A toy robot's head carries its solar panel and is aimed by hand. The neck is a pair of cheeks, and this is the right one. Take the lower pivot as origin, with depths from the neck's middle plane.

- The second pivot is 14 mm from the first.
- At each pivot a 3 mm blade lies in the middle. From it stands a round journal, 3.8 mm across from 1.5 to 4 mm deep, with a 4.1 mm bead beyond.
- The left cheek brings a 2.4 mm peg, 3 mm long from the middle plane, half way between the pivots and 2.5 mm to one side of their line.
- The lower joint turns through 55° and the upper through 87°. They must stay at any angle.
- The head asks up to 4 N mm of a joint, shared by two cheeks. Allow for wear.
- Sun and splashes; 200,000 a year.

Holding at any angle calls for friction that lasts, so each eye is split into two jaws that spring on the journal. A plain tight hole would lose its grip with the first wear.

The jaws' arcs have the journal's radius but stand 0.3 mm too close together, so each springs 0.15 mm and presses with an estimated 5 N. At a friction of 0.4 this cheek holds 2 x 5 x 0.4 x 1.9 = 7.6 N mm, against its share of 2. A 2.8 mm slot behind each eye makes the jaws long enough to bend, and a 1.4 mm slit opens the end.

The cheek is ABS, which springs and moulds well, 2.5 mm thick and 6 mm wide, and bent to pass through the peg's place. There a boss 4.8 mm across reaches in to the middle plane, with a 2.4 mm hole right through for the peg. The gate is on the bend, away from the jaws.

The model, in OpenSCAD:

```openscad
// Right neck half.

$fn = 96;
eps = 0.01;

DRAFT = 1;
LEAD_IN = 0.3;
NECK_L = 14;
NECK_T = 2.5;
NECK_END = 6;
NECK_BEND = 2.5;
NECK_DOWEL = 2.4;
TRUNNION_D = 3.8;
// sprung 0.15 each, a jaw presses with 5 N: a hinge holds 15 N mm, and the head asks 4
JAW_PINCH = 0.3;
JAW_SLIT = 1.4;
JAW_SLOT = 2.8;
JAW_L = 4.8;
BLADE_T = 3;

NECK_MIDDLE = (BLADE_T + NECK_T) / 2;

middle = [NECK_L / 2, NECK_BEND];
eyes = [[0, 0], [NECK_L, 0]];

function bearing(start, end) = atan2(end[1] - start[1], end[0] - start[0]);

// A cored hole along z, with a lead-in at its lower mouth.
module bore(d, low, high, lead = LEAD_IN) {
    r = d / 2;
    rotate_extrude()
        polygon([
            [0, low - eps], [r + lead, low - eps], [r + lead, low],
            [r, low + lead], [r, high + eps], [0, high + eps]
        ]);
}

// A round-ended strip along x, with draft to either side of the parting line.
module bar(length, width) {
    hull()
        for (x = [0, length], way = [0, 1])
            translate([x, 0, 0])
                mirror([0, 0, way])
                    cylinder(h = NECK_T / 2, r1 = width / 2,
                             r2 = width / 2 - NECK_T / 2 * tan(DRAFT));
}

// A round-ended opening along x, wider to either side of the parting line.
module slot(length, width) {
    for (way = [0, 1])
        mirror([0, 0, way])
            hull()
                for (x = [0, length])
                    translate([x, 0, -eps])
                        cylinder(h = NECK_T / 2 + 2 * eps,
                                 r1 = width / 2 - eps * tan(DRAFT),
                                 r2 = width / 2 + (NECK_T / 2 + eps) * tan(DRAFT));
}

// The gap between the jaws, open towards -x.
module slit() {
    h = NECK_T / 2 + eps;
    w = JAW_SLIT / 2;
    wide = w + h * tan(DRAFT);
    rotate([90, 0, -90])
        linear_extrude(NECK_END)
            polygon([[-wide, -h], [wide, -h], [w, 0], [wide, h], [-wide, h], [-w, 0]]);
}

// two arcs of the trunnion's radius, as they stand free
module seat() {
    intersection() {
        translate([0, -JAW_PINCH / 2, 0])
            bore(TRUNNION_D, BLADE_T / 2, BLADE_T / 2 + NECK_T);
        translate([0, JAW_PINCH / 2, 0])
            bore(TRUNNION_D, BLADE_T / 2, BLADE_T / 2 + NECK_T);
    }
}

// Places its children at both eyes, with x towards the middle.
module at_eyes() {
    for (eye = eyes)
        translate(eye)
            rotate(bearing(eye, middle))
                children();
}

module half() {
    difference() {
        union() {
            translate([0, 0, NECK_MIDDLE])
                difference() {
                    at_eyes() bar(norm(middle), NECK_END);
                    at_eyes() {
                        slot(JAW_L - JAW_SLOT / 2, JAW_SLOT);
                        slit();
                    }
                }
            translate(middle)
                cylinder(h = BLADE_T / 2 + eps, r = NECK_DOWEL);
        }
        at_eyes() seat();
        translate(middle)
            bore(NECK_DOWEL, 0, BLADE_T / 2 + NECK_T);
    }
}

mirror([0, 0, 1]) half();
```
